- A white signal lamp on the right rear shoulder of a driverless truck shines through this part. People should see an even glow from the side and from behind.
- Datum: x forward from the fork heel, y outward from the middle, z up from the floor.
- The shoulder above slopes at 22 degrees, from z = 1,452 at x = 88.5 to 1,390 at x = 242.5. The lens continues that surface.
- Neighbours: a front cover ends at x = 243, with its outer face at y = 400. The shoulder plate ends at y = 351. The cover below ends 102 mm under the slope.
- Rear sheet: x = 88.5 to 90, ending at y = 351, with screws of 4.2 mm at y = 335, z = 1,380 and 1,420.
- LED board: 100 x 40 mm, parallel to the slope, centred at x = 176 and 50 mm below the surface. Its outer face is at y = 372; two holes are 90 mm apart.
- Yearly need: 150.

An even glow needs a diffusing wall and some distance from the LEDs. White PETG gives the first, and the board's place leaves 25 mm to the outer wall's inner face. At 150 a year the lens is printed rather than moulded. It lies on its outer face and is printed solid, so infill casts no pattern.

It is a sloping box, 100 mm high with 3 mm walls, open towards the middle of the truck so that the board can go in. The rear outer corner is cut back, which shows the light both sideways and backwards.

A lug 12 mm thick and 68 mm high reaches behind the rear sheet, with two 3.3 mm holes for the 4.2 mm screws. In the print its outer edge juts 9 mm from the wall and needs support. No screw shows on the glowing side face.

The lug backs the flat rear face over its full 24 mm width and 68 of its 100 mm height, so light meets 13.5 mm of plastic there instead of 3, and 20 of those 24 mm lie behind the LEDs anyway. The flat rear face therefore gets an opaque dark coat, so that only the cut corner glows backwards. The coat runs 3 mm onto that corner, where the lug still lies behind the wall. The corner gets its light aslant from the board's end and fades towards the rear; a lit first print has to show whether that passes as even.

Bosses on the outer wall could carry the board, but would shade 7 mm spots on the side face. Two arms hold it from behind instead, out of its light: one from the lug and one from the front end wall, 8 mm wide and 5 mm deep, with their outer faces at y = 370.4. They end 4 mm past the board's holes and are printed on supports. The feet of these and of the lug's support are scraped off the outer wall and the cut corner, so that they cast no pattern either.

The board's designer is asked for an M3 nut soldered over each hole on its outer face. The board is tilted in past the arms and is held by M3 x 10 screws from the open side, through 3.4 mm holes. Arm and board take 6.6 mm of each screw, which leaves 3.4 mm for the nut.

The part in CadQuery (millimetres):

```python
"""Right signal lens. Here +y is the truck's left, so the finished part lies at negative y."""

import math
import cadquery as cq

FRONT, REAR, HALF_WIDTH, HEIGHT = 435, 88, 400, 1988
SLOPE = 22  # of the shoulder
RISE = math.tan(math.radians(SLOPE))
SHOULDER_Z = 1312
GREEN_X = 243
SIDE_Y, REAR_CUT = 398, 22  # outer face of the cover below; its cut rear corner
LENS_H, LENS_Y, LENS_WALL = 100, 352, 3
COVER_T = 1.5
PANEL_T = 2
SEAM = 1
INNER = REAR + PANEL_T  # inner face of the rear sheet
LAMP_PITCH = 90
LAMP_X = 176
LAMP_Y = 372
BOARD_T = 1.6
ARM_W, ARM_T, ARM_OVER = 8, 5, 4  # the arms behind the LED board; they end so far past its holes
SIDES = (1, -1)


def shoulder_z(x):
    return SHOULDER_Z + (FRONT - x) * RISE


SIDE_X = INNER - COVER_T
LENS_SCREWS = [(335, z) for z in (1380, 1420)]
LAMP_BOARD = cq.Plane(
    origin=(LAMP_X, LAMP_Y - BOARD_T, shoulder_z(LAMP_X) - LENS_H / 2),
    xDir=(1, 0, -RISE),
    normal=(0, 1, 0),
)


def make_left_signal_lens():
    x1 = GREEN_X - SEAM / 2
    outer = [(x1, HALF_WIDTH), (SIDE_X + REAR_CUT + 2, HALF_WIDTH), (SIDE_X, SIDE_Y - REAR_CUT)]
    plan = [(SIDE_X, LENS_Y), (x1, LENS_Y)] + outer
    room_plan = [(SIDE_X, LENS_Y - LENS_WALL), (x1, LENS_Y - LENS_WALL)] + outer  # the room is open at LENS_Y
    side = [(SIDE_X, shoulder_z(SIDE_X) - LENS_H), (x1, shoulder_z(x1) - LENS_H), (x1, shoulder_z(x1)), (SIDE_X, shoulder_z(SIDE_X))]
    side_plane = cq.Workplane("XZ", origin=(0, LENS_Y, 0))
    depth = HALF_WIDTH - LENS_Y

    # the arms are left standing in the room, from the front end wall and from the lug
    arm_start, arm_end = LAMP_PITCH / 2 - ARM_OVER, 100
    arms = (
        cq.Workplane(LAMP_BOARD)
        .pushPoints([(s * (arm_start + arm_end) / 2, 0) for s in SIDES])
        .rect(arm_end - arm_start, ARM_W)
        .extrude(-ARM_T)
    )
    room = (
        cq.Workplane("XY")
        .polyline(room_plan).close()
        .offset2D(-LENS_WALL)
        .extrude(HEIGHT)
        .intersect(side_plane.polyline(side).close().offset2D(-LENS_WALL).extrude(-depth))
        .cut(arms)
    )

    # lug behind the rear sheet; the flat rear face that it backs is coated dark
    lug = cq.Workplane("XY", origin=(INNER, 324, 1366)).box(12, SIDE_Y - REAR_CUT - 324, 1434 - 1366, centered=False)

    # for M3 screws into the board's nuts
    board_holes = (
        cq.Workplane(LAMP_BOARD)
        .pushPoints([(s * LAMP_PITCH / 2, 0) for s in SIDES])
        .circle(3.4 / 2)
        .extrude(-ARM_T)
    )
    screw_holes = cq.Workplane("YZ", origin=(INNER, 0, 0)).pushPoints(LENS_SCREWS).circle(3.3 / 2).extrude(12)

    return (
        cq.Workplane("XY")
        .polyline(plan).close()
        .extrude(HEIGHT)
        .intersect(side_plane.polyline(side).close().extrude(-depth))
        .cut(room)
        .union(lug)
        .cut(board_holes)
        .cut(screw_holes)
    )


part = make_left_signal_lens()

result = part.mirror("XZ")
```
